A quadcopter's arm ends in a round metal stub that is held between two flat 2 mm plates. Two of these clamps hold each stub.

Measured from the stub's axis:
- Stub: 25.96 mm diameter. It slides in endways and must be released with a hex key from below.
- Lower plate's top face: 21 mm below. Upper plate's underside: 16 mm above.
- Both plates have 3.2 mm holes for M3 screws, 17 mm to either side.
- The lower plate also has a hole on the centreline at the outer clamp, for an M3 screw that keys the stub against turning.
- The two clamps stand 34 mm apart between centres. The upper plate is 46 mm wide here.
- Load: 1.1 kN, up or down, from lift on the arm.
- Outdoor use, next to carbon laminate.
- 1,600 a year, one design for both places.

The clamp has to grip a stub, space two plates and open from below. I profile it from 7075-T6 plate, 10 mm thick, 42 mm wide and 37 mm high, so its top and foot are the plates' seats.

The bore is 26 mm, 0.04 mm over the stub, with a 0.3 mm lead-in on both sides. A 1 mm slit opens one side only. There a pinch screw passes a 3.2 mm hole in the lower jaw and pulls on threads in the upper one. Above the bore only 3 mm of metal is left, so that jaw can bend.

The other side has no slit and is tapped 8 mm deep from each end for the plates' screws. The upper plate's screw on the slit side shares the pinch screw's threaded hole from above. A tapped hole under the bore takes the key screw. Every clamp has it, so one part serves both places. Anodising parts the metal from the carbon.

CAD program (CadQuery, mm):

```python
"""Root clamp. Grips an arm's stub between the plates. The bore lies along x, and the slit on the +y side."""

import cadquery as cq

ARM_Z = 370
BASE_Z = 347  # underside of the lower plate
PLATE = 2
M3_CLEAR = 3.2
EDGE = 0.3  # lead-in chamfers
CLAMP_T, CLAMP_W, CLAMP_TOP, CLAMP_SCREW = 10, 42, 16, 17
CLAMP_FOOT = ARM_Z - BASE_Z - PLATE
CLAMP_TAP, SLIT = 8, 1
TUBE_D = 26

clamp = (
    cq.Workplane("XY", origin=(0, 0, (CLAMP_TOP - CLAMP_FOOT) / 2))
    .box(CLAMP_T, CLAMP_W, CLAMP_TOP + CLAMP_FOOT)
    .edges("|X")
    .fillet(1)
    .faces(">X")
    .workplane(origin=(0, 0, 0))
    .hole(TUBE_D)
    .edges("%CIRCLE")
    .edges(cq.selectors.RadiusNthSelector(-1))
    .chamfer(EDGE)
    .cut(cq.Workplane("XY").box(CLAMP_T, CLAMP_W, SLIT, centered=(True, False, True)))
)

clamp = (
    clamp.copyWorkplane(cq.Workplane("XY"))
    .moveTo(0, CLAMP_SCREW)
    .circle(1.5)
    .cutBlind(CLAMP_TOP)
    .moveTo(0, CLAMP_SCREW)
    .circle(M3_CLEAR / 2)
    .cutBlind(-CLAMP_FOOT)
    .moveTo(0, -CLAMP_SCREW)
    .circle(1.25)
    .cutThruAll()
    .moveTo(0, 0)
    .circle(1.5)
    .cutBlind(-CLAMP_FOOT)
    .copyWorkplane(cq.Workplane("XY", origin=(0, -CLAMP_SCREW, CLAMP_TOP)))
    .circle(1.5)
    .cutBlind(-CLAMP_TAP)
    .copyWorkplane(cq.Workplane("XY", origin=(0, -CLAMP_SCREW, -CLAMP_FOOT)))
    .circle(1.5)
    .cutBlind(CLAMP_TAP)
)

result = clamp
```
